The mouth of a robot's face glows pink when it talks. Design the piece that closes the opening and spreads the light.

- Datum: the head's centre. The opening is an oval, 25 mm wide and 19 mm high, 49.5 mm below the centre, looking straight forward. The face is about 65 mm ahead there.
- The face is an ABS wall, 2.5 mm thick. It is a body of revolution about the vertical axis, 78.5 mm in radius, its lower profile a superellipse with exponent 2.3.
- The opening narrows toward the front by 1° per side.
- Two lamps sit about 20 mm behind. The lamps themselves must not show as points.
- A light tube round them ends 1.6 mm behind the wall's inner face.
- The outside must be flush, with no gap that holds dirt.
- A fingertip may press with 20 N.
- 2,000 a year; wiped with household cleaner.

To hide two lamps at 20 mm, the piece must scatter light, so I use opal polycarbonate. It also takes a fingertip without cracking. Its weak spot is the cleaner: ammonia and strong alkali can craze it where moulding or bonding leaves stress, so bonded lenses must be wiped with such cleaners, and show no crazing, before the material is settled.

The front follows the head's surface and fills the opening with 0.1 mm of play all round. Left empty, that play is a slit 2.5 mm deep, which holds dirt, so the clear adhesive that bonds the lens fills it too: a bead in the flange's corner is pressed forward through the slit as the lens goes in, and is wiped flush with the face. The adhesive is free of solvent, so that it hardly shrinks back from the surface. Cleaner reaches it there, so the wiped lenses must show a whole joint as well. The lens's sides taper with the opening, so it goes in from behind. The front wall is 2 mm thick, and the back is hollowed to match, which keeps the glow and the moulding's shrinkage even over the middle. A band 1.9 mm wide round the edge stays 3.7 mm deep: it glows dimmer and shrinks more.

Behind the wall a flange, 2.5 mm wider all round and 1.15 mm thick, is bonded to the face. It gives about 190 mm² of adhesive: 20 N / 190 mm² = 0.1 MPa when someone presses the mouth. No screw or clip casts a shadow. The flange ends 0.4 mm short of the light tube.

It is injection moulded, parted and gated in the flange, so that neither mark shows on the face.

CAD program (FreeCAD, mm):

```python
"""Mouth lens."""

import math
import FreeCAD as App
import Part
from FreeCAD import Vector


def tan(degrees):
    return math.tan(math.radians(degrees))


WALL = 2.5
THIN_WALL = 2
HEAD_R = 78.5
JAW_FULLNESS = 2.3
MOUTH = (0, -49.5, 12.5, 9.5)
LENS_PLAY, LENS_FLANGE, LENS_BACK = 0.1, 2.5, 1.2  # clear adhesive fills the play, flush with the face


def oval_point(turn, fullness):
    """A point of the unit superellipse."""
    c, s = math.cos(turn), math.sin(turn)
    r = (abs(c) ** fullness + abs(s) ** fullness) ** (-1 / fullness)
    return r * c, r * s


def skull(inset):
    """A ball above the equator, with a fuller jaw below."""
    r = HEAD_R - inset
    jaw = [Vector(0, *oval_point(math.radians(-a), JAW_FULLNESS)) * r for a in range(0, 91, 15)]
    middle = r * math.sqrt(0.5)
    ball = Part.Arc(Vector(0, 0, r), Vector(0, middle, middle), Vector(0, r, 0))
    spline = Part.BSplineCurve()
    spline.interpolate(Points=jaw, InitialTangent=Vector(0, 0, -1), FinalTangent=Vector(0, -1, 0))
    axis = Part.LineSegment(Vector(0, 0, -r), Vector(0, 0, r))
    profile = Part.Face(Part.Wire([ball.toShape(), spline.toShape(), axis.toShape()]))
    return profile.revolve(Vector(0, 0, 0), Vector(0, 0, 1), 360)


def sight(light, grow=0, draft=0):
    """The oval of an eye or the mouth, run forward through the face."""
    x, z, wide, high = light
    ovals = []
    for run in (0, HEAD_R + 5):
        a = wide + grow + run * tan(draft)
        b = high + grow + run * tan(draft)
        oval = Part.Ellipse(Vector(x + a, -run, z), Vector(x, -run, z + b), Vector(x, -run, z))
        ovals.append(Part.Wire([oval.toShape()]))
    return Part.makeLoft(ovals, True, True)


def window(light, grow=0):
    """The same, narrowing forward by the draft of a lens."""
    return sight(light, grow + (HEAD_R - 10) * tan(1), draft=-1)


light = MOUTH

lens = window(light, -LENS_PLAY).common(skull(0)).cut(skull(WALL + LENS_BACK / 2))
flange = sight(light, LENS_FLANGE).common(skull(WALL + 0.05)).cut(skull(WALL + LENS_BACK))
part = lens.fuse(flange).removeSplitter()
part = part.cut(window(light, -THIN_WALL).common(skull(THIN_WALL)))

result = part.removeSplitter()
Part.show(result)
```
